- Passes an air piston's force to the stem that carries a robot's tool; 600 needed a year.
- Datum: the stem's flat, hardened face, 36.2 to 56.2 mm in diameter, with a wall at 58.6 mm.
- Piston: flat face 13.3 mm above datum; a 35.8 mm hub reaches down to 3.3 mm. Three M4 screws on a 45 mm circle at 30, 150 and 270° reach 6.5 mm below the flat face. Their heads lie in the compressed air: around each screw a 5 x 1 mm O-ring, in a 7.1 mm recess in the piston, seals on the ring's upper face, so the ring's threads must be blind.
- The stem tilts up to 10° and then touches at one point, with 4,728 N. It pivots on the opposite side: at 42 mm radius at 30, 150 and 270°, on a 35.1 mm radius everywhere between.
- The tilting moment must not vary by more than 10 %.
- A fixed 30 mm post, starting 3.5 mm above datum, passes inside as the ring rises 11.7 mm.
- A sprung plate, 32.4 mm across with a 29.8 mm boss, bears up on the datum side.
- Greased.

A round ring fails the 10 % limit: touching at 23.7 mm radius all round, it gives levers of 65.7 and 58.8 mm. So the outline has three lobes, at 30, 150 and 270°, reaching 26.5 mm, with flanks at 21.5 mm between them. The levers become 58.8 mm toward a lobe and 60.7 mm toward a flank; the least, between the two, is 57.3 mm, 6 % below the greatest.

The working edge falls away at 13°, more than the tilt, and blends in with a 12 mm radius, so the stem meets a curve and not a corner.

The lobes also give the M4 threads their metal. The 36 mm bore centres on the hub, and a 30.4 mm lip, 2.8 mm high, clears the post and gives the sprung plate its land.

Point contact calls for O1 tool steel, hardened through. The ring is bored, its lobes are milled, and both faces are ground.

The part in FreeCAD (millimetres):

```python
"""Lobed ring."""

import FreeCAD as App
import Part
from FreeCAD import Vector
from math import atan2, cos, degrees, hypot, radians, sin, tan

STROKE = 11.7
HEIGHT = 75
PITCH = {2: 0.4, 3: 0.5, 4: 0.7, 6: 1, 8: 1.25}  # ISO metric coarse
TAP_DRILL = {2: 1.6, 3: 2.5, 4: 3.3, 6: 5, 8: 6.8}
RUN_OUT = 3
CROWN = 13  # the edges that the stem rocks on fall away by this angle, more than the tilt
MOUTH = 0.6  # a hole's chamfer is this much wider than the hole
BODY_H = 40
FLOOR_T = 4
BORE_H = BODY_H - FLOOR_T
SEAT_ANGLES = (30, 150, 270)
PLATE_T = 12
DISH_Z = 34
HEAD_T = 12
LOBE_SCREW_R = 22.5
LOBE_M = 4
LOBE_DEPTH = 8
LOBE_OFFSET, LOBE_R, LOBE_FLANK_OFFSET = 14.5, 12, 27  # the lever of a tilt is 59 mm toward a lobe and 61 mm toward a flank
LOBE_CROWN_W, LOBE_CROWN_R = 1.4, 12  # at full tilt a lobe presses the stem's dish with 2,850 MPa
LOBE_FLANK_R = LOBE_R + hypot(LOBE_OFFSET + LOBE_FLANK_OFFSET / 2, LOBE_FLANK_OFFSET * sin(radians(60)))
LOBE_HALF_ANGLE = degrees(atan2(LOBE_FLANK_OFFSET * sin(radians(60)), LOBE_OFFSET + LOBE_FLANK_OFFSET / 2))
LOBE_BORE_D, LIP_D, LIP_H = 36, 30.4, 2.8
Z_STEM = PLATE_T
Z_TOP = Z_STEM + HEIGHT
Z_JOINT = Z_TOP - BODY_H
Z_PISTON = Z_JOINT + BORE_H - STROKE - HEAD_T
Z_LOBES = Z_STEM + DISH_Z
LOBE_H = Z_PISTON - Z_LOBES
LOBE_INSIDE = [(LOBE_BORE_D / 2 + 0.3, LOBE_H), (LOBE_BORE_D / 2, LOBE_H - 0.3), (LOBE_BORE_D / 2, LIP_H, 0.4), (LIP_D / 2, LIP_H),
               (LIP_D / 2, 0.2), (LIP_D / 2 + 0.2, 0)]
ORIGIN, UP, DOWN = Vector(0, 0, 0), Vector(0, 0, 1), Vector(0, 0, -1)


def polar(radius, angle):
    return radius * cos(radians(angle)), radius * sin(radians(angle))


def from_above(radius, angles, z):
    """Places on a circle, on a face that looks up."""
    return [Vector(*polar(radius, a), z) for a in angles]


def outline(corners):
    """A closed face in XZ through corners (u, v) or (u, v, radius); the last corner is sharp."""
    points = [Vector(c[0], 0, c[1]) for c in corners]
    edges = []
    last = points[-1]
    for k, (u, v, *radius) in enumerate(corners):
        start = end = points[k]
        if radius:
            r = radius[0]
            back = (points[k - 1] - points[k]).normalize()
            ahead = (points[k + 1] - points[k]).normalize()
            half = back.getAngle(ahead) / 2
            start = points[k] + back * (r / tan(half))
            end = points[k] + ahead * (r / tan(half))
            middle = points[k] + (back + ahead).normalize() * (r / sin(half) - r)
        edges.append(Part.LineSegment(last, start).toShape())
        if radius:
            edges.append(Part.Arc(start, middle, end).toShape())
        last = end
    return Part.Face(Part.Wire(edges))


def chamfered_hole(d, depth):
    hole = Part.makeCylinder(d / 2, depth, ORIGIN, DOWN)
    return hole.fuse(Part.makeCone((d + MOUTH) / 2, d / 2, MOUTH / 2, ORIGIN, DOWN))


def tapped_hole(m, depth, pitches=RUN_OUT):
    """A blind thread, drilled some pitches deeper."""
    drill = Part.makeCylinder(TAP_DRILL[m] / 2, depth + pitches * PITCH[m], ORIGIN, DOWN)
    return chamfered_hole(m, depth).fuse(drill)


def rim(centre, radius, start, sweep):
    """A sector of the ring, LOBE_R wide, with its lower outer edge chamfered."""
    section = outline([(radius - LOBE_R, 0), (radius - LOBE_R, LOBE_H), (radius, LOBE_H),
                       (radius, LOBE_CROWN_W * tan(radians(CROWN))), (radius - LOBE_CROWN_W, 0)])
    sector = section.revolve(ORIGIN, UP, sweep)
    sector.Placement = App.Placement(Vector(*centre, 0), App.Rotation(UP, start))
    return sector


# Lobes and flanks meet tangentially; the bore takes away the middle
sectors = []
for angle in SEAT_ANGLES:
    sectors.append(rim(polar(LOBE_OFFSET, angle), LOBE_R, angle - LOBE_HALF_ANGLE, 2 * LOBE_HALF_ANGLE))
    sectors.append(rim(polar(LOBE_FLANK_OFFSET, angle - 120), LOBE_FLANK_R, angle + LOBE_HALF_ANGLE, 120 - 2 * LOBE_HALF_ANGLE))
ring = sectors[0].multiFuse(sectors[1:]).removeSplitter()

# The outer edges of the bottom face
crown_edges = [e for e in ring.Edges
               if e.CenterOfMass.z < 0.01 and hypot(e.CenterOfMass.x, e.CenterOfMass.y) > LIP_D / 2]
ring = ring.makeFillet(LOBE_CROWN_R, crown_edges)

ring = ring.cut(outline([(0, LOBE_H), *LOBE_INSIDE, (0, 0)]).revolve(ORIGIN, UP, 360))
for place in from_above(LOBE_SCREW_R, SEAT_ANGLES, LOBE_H):
    ring = ring.cut(tapped_hole(LOBE_M, LOBE_DEPTH).translated(place))

result = ring
Part.show(result)
```
